A hand-posed robot figure, 300 mm tall, carries each arm on a steel ball that must turn stiffly. This piece presses on the ball from above.
- Datum: ball centre; x along the ball's stud, y back, z up.
- Ball 7 mm, neck 3.2 mm, with a 0.6 mm fillet between them. The stud points to +x on one shoulder and −x on the other; one shape should serve both. It turns about x and leans 20° each way.
- Below lies a fixed nylon half socket. Its top is flat at z −0.3 from y −3.8 to 8.6, and falls away at 30° in front.
- It offers two M2 screw positions: upright at y 5.7, and square to the slope through y −7.4, z 2.2.
- The joint must hold 90 N·mm at a friction of 0.2, be adjustable from outside, and keep its grip as plastic settles.
- The leaning arm comes within 4.4 mm of the plane x = 0. On the other side the face of a round boss on the chest stands 4.1 mm from it.
- Indoors; 400 a year.

To hold 90 N·mm the cap must press with 90 / (2 × 0.2 × 3.5) = 64 N. I make it a lever. A heel 0.6 mm high behind the ball rests on the fixed half and is tied down by the upright screw. Everywhere else a 0.6 mm gap stays open, and the sloping front screw draws it in. That screw has about 1.8 times the ball's leverage, so 36 N is enough. It bears on a wave washer in a 5.4 mm counterbore, with 2.8 mm of nylon beneath, so the grip lasts as the nylon creeps.

The seat opens to both sides in cones of 50° half angle. The neck's fillet meets the ball 32.4° from the stud's axis and the lean adds 20°, so over the last 2.4° of lean it runs under the seat's edge. It stands only 0.02 mm proud of the ball there, which the nylon and the wave washer give. With both sides open, one shape fits left and right. At 7.6 mm wide it clears the leaning arm by 0.6 mm and the chest's boss by 0.3 mm. It is laser-sintered PA12; 400 a year don't justify a mould.

The model, in build123d:

```python
"""Shoulder cap. Clamps the shoulder ball: its heel is tied down, and the front screw, on a wave washer, draws the gap shut to set the friction."""

import math
from build123d import *

CLEAR = 2.3
WAVE_ROOM = 5.4  # counterbore for the DIN 137 M2 wave washer under the front screw
WAVE_T = 0.5
CLAMP_GAP = 0.3
EDGE = 0.6  # facet on the nylon pieces
BALL_D = 7
SOCKET_MOUTH = 50
ROOT_HALF = 3.8
ROOT_TOP = 6.5
ROOT_TIE_Y = 5.7
ROOT_SCREW, ROOT_SCREW_TILT = (-7.4, 2.2), 30
X, Y, Z = Vector(1, 0, 0), Vector(0, 1, 0), Vector(0, 0, 1)
CUT = Mode.SUBTRACT
UP = (Align.CENTER, Align.CENTER, Align.MIN)
FLAT = {"x": Plane.YZ, "y": Plane.XZ, "z": Plane.XY}


def polar(radius, angle, centre=(0, 0)):
    return centre[0] + radius * math.cos(math.radians(angle)), centre[1] + radius * math.sin(math.radians(angle))


def wide(half, centre=0):
    return centre - half, centre + half


def prism(axis, span, sketch, edge=0, mode=Mode.ADD):
    """The sketch, extruded over span along the axis, with both rims chamfered by edge."""
    low, high = sorted(span)
    start = FLAT[axis].offset(-high if axis == "y" else low)
    solid = extrude(start * sketch, amount=high - low, dir=start.z_dir, mode=Mode.PRIVATE).solid()
    if edge:
        ends = solid.faces().filter_by(start).sort_by(Axis(start.origin, start.z_dir))
        solid = solid.chamfer(edge, None, [*ends[0].edges(), *ends[-1].edges()])
    add(solid, mode=mode)


def plate(axis, span, *corners, edge=0, mode=Mode.ADD):
    with BuildSketch() as outline:
        Polygon(*corners, align=None)
    prism(axis, span, outline.sketch, edge, mode)


def block(xs, ys, zs, edge=0, mode=Mode.ADD):
    with Locations((sum(xs) / 2, sum(ys) / 2, sum(zs) / 2)):
        box = Box(*(abs(b - a) for a, b in (xs, ys, zs)), mode=Mode.PRIVATE).solid()
    add(box.chamfer(edge, None, box.edges()) if edge else box, mode=mode)


def facing(at, way, across=None):
    way = Vector(way).normalized()
    across = Vector(across) if across else X if abs(way.X) < 0.7 else Y
    return Plane(Vector(at), across - way * across.dot(way), way)


def boss(at, way, diameter, length, mode=Mode.ADD):
    with Locations(facing(at, way)):
        Cylinder(diameter / 2, length, align=UP, mode=mode)


def hole(at, way, diameter, length):
    boss(at, way, diameter, length, CUT)


def cone(at, way, first, last, length, mode=Mode.ADD):
    with Locations(facing(at, way)):
        Cone(first / 2, last / 2, length, align=UP, mode=mode)


def ball_seat(at, diameter=BALL_D, mouths=(), mouth=SOCKET_MOUTH, reach=6):
    with Locations(facing(at, mouths[0] if mouths else Y)):
        Sphere(diameter / 2, mode=CUT)
    for way in mouths:
        slope = math.tan(math.radians(mouth))
        cone(Vector(at) + way, way, 2 * slope, 2 * slope * reach, reach - 1, CUT)


ROOT_SCREW_WAY = Vector(0, *polar(1, 90 + ROOT_SCREW_TILT))
ROOT_WASHER = Vector(0, *ROOT_SCREW) - ROOT_SCREW_WAY * WAVE_T

with BuildPart() as cap:
    plate("x", wide(ROOT_HALF), (-4, CLAMP_GAP), polar(5.2, 180 + ROOT_SCREW_TILT, (-4, CLAMP_GAP)), (-9.6, -0.2), (-9, 2), (-4.4, ROOT_TOP), (8.6, ROOT_TOP), (8.6, CLAMP_GAP), edge=EDGE)
    block(wide(ROOT_HALF - EDGE), (4, 8), wide(CLAMP_GAP))
    ball_seat((0, 0, 0), mouths=[X, -X])
    hole((0, ROOT_TIE_Y, ROOT_TOP), -Z, CLEAR, 7)
    hole((0, *ROOT_SCREW), -ROOT_SCREW_WAY, CLEAR, 4)
    hole(ROOT_WASHER, ROOT_SCREW_WAY, WAVE_ROOM, 5)

result = cap.part
```
